The rear bumper of a 65 kg rover needs its cross bar. A long hand pole stands on the middle of this bar, and whoever pulls on the pole tries to twist it.

Neighbours, measured from the middle: two upright arms, 7.94 mm thick, with inner faces at ±160. Their openings will be laser-cut to suit your bar, with 0.2 mm of play. They reach 42 below the bar's axis and 17 above it, so keep the bar within 28. The pole's two cheek plates, 4.76 thick and 22.6 apart, will be cut to your bar too and welded to it.

The pole's worst load is 200 N at 563 mm from the bar's axis, square to the pole: 113 N·m. The arms must come off for repair with ordinary spanners. Outdoor use, 40 a year.

Half of the 113 N·m goes to each arm. A bolt's friction alone shouldn't hold that, so each end gets two milled flats, 16 mm across, that sit in a matching opening.

Round 6061 bar of 25.4 mm leaves flats 19.7 wide and 7.4 long. Under 56 N·m their edges press with about 117 MPa, which the alloy bears. Torsion in the round part is only 17.5 MPa.

The bar is sawn to 334.9 long, so each end stops 0.5 mm short of the arm's outer face. An M8 bolt in the tapped end, with a 24 mm washer, then clamps the arm against the shoulder behind the flats. Without that washer the bolt's head would slip into the arm's 16.2 mm opening and clamp nothing. The threads are 23 deep.

The trade-off is play: 0.2 mm at the flats lets the pole's end move nearly 6 mm either way if the bolts are loose. The bar is powder coated after the cheeks are welded on, with flats, shoulders and threads masked: 0.1 mm of powder on each flat would use up all the play.

The part in build123d (millimetres):

```python
"""Rear bar. Here it stands along z with its middle at the origin; in the rover it lies across, with the flats facing up and down."""

from functools import cache
from build123d import *

X = Vector(1, 0, 0)
Z = Vector(0, 0, 1)
BOTH = (-1, 1)
BAR = 7.94
CHEEK_Y = 160
REAR_BAR_D = 25.4
REAR_BAR_TAP = 23
TENON = 16
TENON_END = CHEEK_Y + BAR - 0.5


def pierce(face, spots, d, depth=10):
    """Holes at the spots of a face, reaching depth to both sides of it."""
    if spots:
        with Locations(*[face.location * Pos(*s) for s in spots]):
            Cylinder(d / 2, 2 * depth, mode=Mode.SUBTRACT)


def level(z, up=1):
    """A plane square to the bar's axis, at z from its middle; up=-1 turns it to face the other way."""
    return Plane((0, 0, z), X, Z * up)


@cache
def make_rear_bar():
    with BuildPart() as bar:
        Cylinder(REAR_BAR_D / 2, 2 * TENON_END)
        with Locations(*[(side * (TENON + REAR_BAR_D) / 2, 0, end * (CHEEK_Y + BAR / 2)) for side in BOTH for end in BOTH]):
            Box(REAR_BAR_D, REAR_BAR_D, BAR, mode=Mode.SUBTRACT)
        for end in BOTH:
            pierce(level(end * TENON_END), [(0, 0)], 8, REAR_BAR_TAP)  # M8
    return bar.part


result = make_rear_bar()
```
